The housing of a car's clutch master cylinder holds brake fluid at 40 bar and up to 120 °C, while 840 N pushes it forward off two M8 studs, 40 mm up-left and 35 mm down-right (at 45°) of a 30 mm firewall hole; 30,000 are needed a year. Along the bore from the mounting face, forward positive, a 15.8 mm piston with 16.7 mm cup lips rests with its back at -38.5, a DIN 472 ring for an 18 mm bore starts at -42 with a 17.8 x 1.5 mm washer ahead of it, a 22.5 x 3 mm boot bead starts at -35, and a 5.6 mm valve seal closes the tank's port at 54, inside a cage whose feet reach 15.4 mm across. The tank seats at 59, 28 mm above the axis, with a 3.8 x 3 mm peg 11 mm ahead, and the outlet union at 42, 5.5 mm up and 32 mm left, each on an M10 x 1 bolt 12 mm deep.

Grey iron can be honed and run bare against rubber cups, and sand casting suits the odd shape. It is cast solid, with 1.5 mm of stock on machined faces. The parting runs through the bore's axis but must step at the flange: the upper ear reaches 15 mm further sideways than the flange does at the axis, and the lower one 12 mm, so a flat parting would lock the pattern in the sand. It climbs along the upper ear's underside to 28 mm above the axis, and drops along the lower ear's top side to 25 mm below. Nose, pilot, mounting face, bore and valve seat are turned in one chucking, so the piston and seal run square.

The 28 mm barrel leaves 6 mm of wall, and 40 bar puts only 4 x 15.87/(2 x 6.07) = 5 MPa in it. The shorter ear takes 840 x 40/75 = 448 N at 21 mm from the barrel; in a flange 10 mm thick and 33 mm wide that is 17 MPa.

The mouth opens to 18 mm for ring and washer. A 15° lead-in then starts at 16.9 mm, wider than the cup lips, so they fold in without being cut. The 4 mm outlet hole runs 5.5 mm above the axis, and its top lies 0.4 mm below the bore's crown, so little air stays behind. Pilot, mounting face, seats and bore stay bare; the rest of the outside is painted.

The model, in FreeCAD:

```python
"""Body."""

import FreeCAD as App
import Part
from FreeCAD import Vector
from math import cos, radians, sin, sqrt, tan

BORE = 15.87
DRILL_POINT = 118
BARREL_D, BARREL_END, PILOT_D, PILOT_L = 28, 67, 30, 10  # the pilot centres in the firewall
FLANGE_T, FLANGE_R, FLANGE_SKEW, EAR_R, EARS, EAR_HOLE = 10, 20, 45, 10, (40, -35), 9  # unequal ears; holes to ISO 273 for two M8 studs
PEDESTAL_W, PEDESTAL_H, PEDESTAL_FOOT, PEDESTAL_TOP, PEDESTAL_R = 19, 28, (45, 80), (46, 75), 4
TANK_X, OUTLET_X, BOSS_D, BOSS_L = 59, 42, 22, 32
STOCK, CAST_DRAFT, BLEND = 1.5, 1.5, 3
MOUTH, NOSE_D, NOSE_END, NOSE_CHAMFER = -44, 25, -29, 1
BOOT_GROOVE_D, BOOT_GROOVE_X, BOOT_GROOVE_W = 22.5, -35, 3
FLOOR, SEAT_D, SEAT_L, PORT_D, PORT_CHAMFER = 54, 15.5, 3, 3, 0.2  # the bore's floor is the valve's seat
OUTLET_Z, FEED_D = 5.5, 4  # the outlet leaves from the bore's crown, so that air bleeds out
RECESS_D, RECESS_L, LEAD_IN, LEAD_IN_ANGLE = 18, 4.9, 2, 15
RING_X = -42
RING_D = 19
RING_GROOVE_W = 1.1
PORT_THREAD, PORT_PITCH, PORT_TAPPED, PORT_DRILLED = 10, 1, 14, 16  # M10 x 1
PEG_X = 11
PEG_L = 3
DRAFT = 1
OUTLET_MOUTH = App.Placement(Vector(OUTLET_X, BOSS_L, OUTLET_Z), App.Rotation(Vector(1, 0, 0), -90))
X, Y, Z = Vector(1, 0, 0), Vector(0, 1, 0), Vector(0, 0, 1)
# Planes, as the directions of their u and v axes
UPRIGHT = (X, Z)
ALONG_BORE = (Y, X)  # sketches in (radius, x)
ALONG_EARS = (
    Vector(0, sin(radians(FLANGE_SKEW)), cos(radians(FLANGE_SKEW))),
    Vector(0, -cos(radians(FLANGE_SKEW)), sin(radians(FLANGE_SKEW))),
)


def outline(plane, start, *steps):
    """A wire from start (u, v); a step is a line's end (u, v) or an arc's middle and end (u, v, u, v)."""
    u, v = plane
    start = u * start[0] + v * start[1]
    edges = []
    for step in steps:
        points = [start] + [u * step[i] + v * step[i + 1] for i in range(0, len(step), 2)]
        curve = Part.Arc if len(points) == 3 else Part.LineSegment
        edges.append(curve(*points).toShape())
        start = points[-1]
    return Part.Wire(edges)


def revolved(plane, *corners):
    """A closed outline through corners (u, v), turned about the plane's v axis."""
    return Part.Face(outline(plane, *corners, corners[0])).revolve(Vector(), plane[1], 360)


def lean(length, angle=DRAFT):
    return length * tan(radians(angle))


def point(d, angle=DRILL_POINT):
    """The length of a drill's point."""
    return d / 2 / tan(radians(angle / 2))


def drilled(d, depth):
    """The room of a blind hole, down from z = 0."""
    return revolved(UPRIGHT, (0, 0), (d / 2, 0), (d / 2, -depth), (0, -depth - point(d)))


def port(depth):
    """The room of a faced and tapped port with its passage, down from z = 0."""
    drill = round(PORT_THREAD - PORT_PITCH, 1)
    return revolved(
        UPRIGHT,
        (0, 2 * STOCK), (BOSS_D, 2 * STOCK), (BOSS_D, 0),
        (PORT_THREAD / 2, 0), (PORT_THREAD / 2, -PORT_TAPPED),
        (drill / 2, -PORT_TAPPED), (drill / 2, -PORT_DRILLED),
        (FEED_D / 2, -PORT_DRILLED - point(drill) + point(FEED_D)),
        (FEED_D / 2, -depth), (0, -depth - point(FEED_D)),
    )


def drafted(plane, start, end, height):
    """A block from start to end at z = +-height, and wider at the parting."""
    taper = lean(height)
    normal = plane[0].cross(plane[1])
    section = outline(
        plane,
        (start, height), (start - taper, 0), (start, -height),
        (end, -height), (end + taper, 0), (end, height), (start, height),
    )
    return Part.Face(section.translated(normal * -height)).extrude(normal * (2 * height))


def tangent(r, end_r, distance):
    """The direction (along, across) from two circles' centres to their common tangent."""
    along = (r - end_r) / distance
    return along, sqrt(1 - along**2)


def within(shape, *boxes):
    """The shape's edges that lie wholly in one of the boxes."""
    return [
        edge for edge in shape.Edges
        if not edge.Degenerated and any(box.isInside(edge.optimalBoundingBox(False)) for box in boxes)
    ]


def make_pedestal():
    top_w = PEDESTAL_W - 2 * lean(PEDESTAL_H, DRAFT)
    r = PEDESTAL_R
    inset = r * (1 - sqrt(0.5))  # from a corner's sides to the middle of its rounding
    sections = []
    for z, (start, end), width in ((0, PEDESTAL_FOOT, PEDESTAL_W), (PEDESTAL_H + STOCK, PEDESTAL_TOP, top_w)):
        side = width / 2
        section = outline(
            (X, Y),
            (start + r, -side),
            (end - r, -side),
            (end - inset, -side + inset, end, -side + r),
            (end, side - r),
            (end - inset, side - inset, end - r, side),
            (start + r, side),
            (start + inset, side - inset, start, side - r),
            (start, -side + r),
            (start + inset, -side + inset, start + r, -side),
        )
        sections.append(section.translated(Vector(0, 0, z)))
    start, end = PEDESTAL_FOOT
    side = PEDESTAL_W / 2
    underside = Part.Face(outline(
        ALONG_BORE,
        (0, start),
        (side - r, start),
        (side - inset, start + inset, side, start + r),
        (side, end - r),
        (side - inset, end - inset, side - r, end),
        (0, end),
        (0, start),
    )).revolve(Vector(), -X, 180)
    return Part.makeLoft(sections, True, True).fuse(underside)


def make_boss():
    low, top = BOSS_D / 2 + lean(OUTLET_Z, CAST_DRAFT), BOSS_D / 2
    along, across = tangent(low, top, OUTLET_Z)
    diagonal = sqrt(0.5)
    boss = Part.Face(outline(
        UPRIGHT,
        (low * across, low * along),
        (top * across, OUTLET_Z + top * along),
        (0, OUTLET_Z + top, -top * across, OUTLET_Z + top * along),
        (-low * across, low * along),
        (0, -low, low * across, low * along),
    )).extrude(Vector(0, BOSS_L + 2 * STOCK, 0))
    round_end = Part.Face(outline(
        UPRIGHT,
        (0, -low),
        (low * diagonal, -low * diagonal, low * across, low * along),
        (top * across, OUTLET_Z + top * along),
        (top * diagonal, OUTLET_Z + top * diagonal, 0, OUTLET_Z + top),
        (0, -low),
    )).revolve(Vector(), -Z, 180)
    boss = boss.fuse(round_end).common(drafted((Y, Z), -BOSS_D, BOSS_L + STOCK, BOSS_D))
    return boss.translated(Vector(OUTLET_X, 0, 0))


def make_flange():
    (ear, other), r = EARS, EAR_R
    along, across = tangent(FLANGE_R, r, ear)
    other_along, other_across = tangent(FLANGE_R, r, other)
    section = outline(
        ALONG_EARS,
        (FLANGE_R * along, FLANGE_R * across),
        (ear + r * along, r * across),
        (ear + r, 0, ear + r * along, -r * across),
        (FLANGE_R * along, -FLANGE_R * across),
        (0, -FLANGE_R, FLANGE_R * other_along, -FLANGE_R * other_across),
        (other + r * other_along, -r * other_across),
        (other - r, 0, other + r * other_along, r * other_across),
        (FLANGE_R * other_along, FLANGE_R * other_across),
        (0, FLANGE_R, FLANGE_R * along, FLANGE_R * across),
    )
    flange = Part.Face(section.translated(X * (-2 * FLANGE_T))).extrude(X * (4 * FLANGE_T))
    flange = flange.common(drafted(UPRIGHT, -STOCK, FLANGE_T, max(EARS)))
    rim = [
        edge for edge in flange.Edges
        if edge.BoundBox.XMin > FLANGE_T / 2 and abs(edge.CenterOfMass.z) > 0.1
    ]
    return flange.makeFillet(BLEND / 2, rim)


def make_barrel():
    r, pilot, crown = BARREL_D / 2, PILOT_D / 2 + STOCK, lean(BARREL_D / 2, 2 * CAST_DRAFT)
    slope = radians(2 * CAST_DRAFT)
    half_turn = radians(45 - CAST_DRAFT)  # to the middle of the end's rounding
    setback = BLEND / 2 * tan(half_turn)  # from the end's corner to its rounding
    return Part.Face(outline(
        (-Z, X),
        (0, MOUTH - STOCK - crown),
        (r, MOUTH - STOCK),
        (r, -PILOT_L),
        (pilot, -PILOT_L + crown),
        (pilot, 0),
        (r, 0),
        (r, BARREL_END - setback),
        (
            r - BLEND / 2 * (1 - cos(half_turn)), BARREL_END - setback + BLEND / 2 * sin(half_turn),
            r - setback * cos(slope), BARREL_END + setback * sin(slope),
        ),
        (0, BARREL_END + crown),
        (0, MOUTH - STOCK - crown),
    )).revolve(Vector(), X, 360)


def make_casting():
    """The body as cast, parted on z = 0 but for a step along the ears, with stock on the faces that are machined."""
    r, pilot = BARREL_D / 2 + 0.1, PILOT_D / 2 + STOCK + 0.1
    boss_r, pedestal_r = BOSS_D / 2 + 1, PEDESTAL_W / 2 + 0.1
    front = App.BoundBox(FLANGE_T - 1, -r, -r, FLANGE_T + 2, r, r)
    back = App.BoundBox(-2 * STOCK, -pilot, -pilot, -1, pilot, pilot)
    around_boss = App.BoundBox(OUTLET_X - boss_r, -r, -r, OUTLET_X + boss_r, r, r)
    around_pedestal = App.BoundBox(
        PEDESTAL_FOOT[0], -pedestal_r, -pedestal_r,
        BARREL_END + 1, pedestal_r, OUTLET_Z + BOSS_D / 2 + 0.5,
    )
    casting = make_flange().fuse(make_barrel())
    casting = casting.makeFillet(BLEND, within(casting, front, back))
    casting = casting.fuse(make_boss())
    casting = casting.makeFillet(BLEND, within(casting, around_boss))
    casting = casting.fuse(make_pedestal())
    return casting.makeFillet(BLEND / 2, within(casting, around_pedestal))


clear, nose, pilot, chamfer_l = max(EARS) + 2 * EAR_R, NOSE_D / 2, PILOT_D / 2, NOSE_CHAMFER
groove, groove_end, ring_end = BOOT_GROOVE_D / 2, BOOT_GROOVE_X + BOOT_GROOVE_W, RING_X + RING_GROOVE_W
recess, shoulder = RECESS_D / 2, MOUTH + RECESS_L
body = make_casting()
# Nose, boot groove, pilot and mounting face
body = body.cut(revolved(
    ALONG_BORE,
    (0, MOUTH), (nose - chamfer_l, MOUTH), (nose, MOUTH + chamfer_l), (nose, BOOT_GROOVE_X), (groove, BOOT_GROOVE_X), (groove, groove_end),
    (nose, groove_end), (nose, NOSE_END), (pilot - chamfer_l / 2, NOSE_END), (pilot - chamfer_l / 2, -PILOT_L), (pilot, -PILOT_L + chamfer_l / 2),
    (pilot, 0), (clear, 0), (clear, MOUTH - 2 * STOCK), (0, MOUTH - 2 * STOCK),
))
# Ring groove, recess, lead-in for the cups, bore, valve seat and its port
body = body.cut(revolved(
    ALONG_BORE,
    (0, MOUTH), (recess, MOUTH), (recess, RING_X), (RING_D / 2, RING_X), (RING_D / 2, ring_end), (recess, ring_end), (recess, shoulder),
    (BORE / 2 + lean(LEAD_IN, LEAD_IN_ANGLE), shoulder), (BORE / 2, shoulder + LEAD_IN), (BORE / 2, FLOOR - SEAT_L), (SEAT_D / 2, FLOOR - SEAT_L),
    (SEAT_D / 2, FLOOR), (PORT_D / 2 + PORT_CHAMFER, FLOOR), (PORT_D / 2, FLOOR + PORT_CHAMFER), (PORT_D / 2, TANK_X), (0, TANK_X + point(PORT_D)),
))
# Tank and outlet ports, each with its passage
tank_mouth = App.Placement(Vector(TANK_X, 0, PEDESTAL_H), App.Rotation())
for mouth, depth in ((tank_mouth, PEDESTAL_H + PORT_D / 2), (OUTLET_MOUTH, BOSS_L)):
    room = port(depth)
    room.Placement = mouth
    body = body.cut(room)
body = body.cut(drilled(FEED_D, PEG_L + 1).translated(Vector(TANK_X + PEG_X, 0, PEDESTAL_H)))
for ear in EARS:
    body = body.cut(Part.makeCylinder(EAR_HOLE / 2, 2 * FLANGE_T, ALONG_EARS[0] * ear, X))

result = body
Part.show(result)
```
